In a battery case, one part presses two rows of cells rearwards with up to 3.5 kN each, on faces 174 mm wide centred at x = ±100. From its middle, six M6 screws at x = 0 and ±200, z = ±67 pull it toward steel posts behind it. It enters from the front through an opening 422 wide and 214 high, into which a tab at each side reaches 10 mm, between z = −11 and +5. Two board carriers rest on its top at z = 87, with M4 screws at x = ±85 and ±115, 20 mm in front of the cells. An electronics tray between z = −79 and +77 begins 14 mm in front of the cells, and a floor member tops out at z = −88.5. It is needed 2,000 times a year, for indoor use.

Between screws 200 mm apart a flat plate would bow and press the cells unevenly. I fold 4 mm S355 forward along both long edges, 28 mm deep overall, which raises the stiffness of the section some forty times. The flanges lie outside the tray's height, so the tray can sit between them.

The web then bends between the flanges: 3,500 × 170 / 8 over 174 × 4² / 6 is 160 MPa, which leaves a reserve of about two for cells that swell. The plate is 418 by 174. A notch 11 deep and 30 high in each end passes the tabs. The screw holes are 7 mm. The top flange doubles as the carriers' seat, with four 5.4 mm holes for clinch nuts M4, far enough from the bend to press them in. It is laser cut, folded and powder coated.

The part in build123d (millimetres):

```python
"""Compression plate, lying on the face that presses the cells: its height, z in the case, runs along Y here, and Z points forward from that face."""

from build123d import *

HEAVY_T = 4
CLEAR = {3: 3.4, 4: 4.5, 5: 5.5, 6: 7, 8: 9}  # screw holes
CLINCH = {4: (5.4, 7.9, 2), 5: (6.4, 8.7, 2), 6: (8.7, 11, 4), 8: (10.5, 12.7, 5.5)}  # clinch nuts: hole, body, height
BAY_W = 178
BAY_L = 585
DIVIDER_W = 22
BAY_X = (DIVIDER_W + BAY_W) / 2
ROWS = (-BAY_X, BAY_X)
RAIL_X = DIVIDER_W / 2 + BAY_W
PLATE_W, PLATE_H, FLANGE = 418, 174, 28
POSTS, CLAMPS = (-RAIL_X - DIVIDER_W / 2, 0, RAIL_X + DIVIDER_W / 2), (-67, 67)  # clamp screws about the plate's middle
CARRIER_FEET = [(x, y) for x in (-15, 15) for y in (-BAY_L / 2 - 20, BAY_L / 2 + 20)]


def folded(t, *points):
    """Section of sheet t thick, bent along its centre line."""
    with BuildSketch() as section:
        with BuildLine():
            FilletPolyline(*points, radius=1.5 * t)
        trace(line_width=t)
    return section.sketch


edge = (PLATE_H - HEAVY_T) / 2
with BuildPart() as plate:
    with BuildSketch(Plane.YZ):
        add(folded(HEAVY_T, (-edge, FLANGE), (-edge, HEAVY_T / 2), (edge, HEAVY_T / 2), (edge, FLANGE)))
    extrude(amount=PLATE_W / 2, both=True)
    with BuildSketch(), GridLocations(PLATE_W, 0, 2, 1):  # notches pass the tabs of the front frame
        RectangleRounded(22, 30, 3)
    extrude(amount=HEAVY_T, mode=Mode.SUBTRACT)
    with Locations(*[(x, z) for x in POSTS for z in CLAMPS]):
        Hole(CLEAR[6] / 2)
    with Locations(Plane.XZ.offset(-edge)), Locations(*[(row + x, y - BAY_L / 2) for row in ROWS for x, y in CARRIER_FEET if y > 0]):
        Hole(CLINCH[4][0] / 2, HEAVY_T)

result = plate.part
```
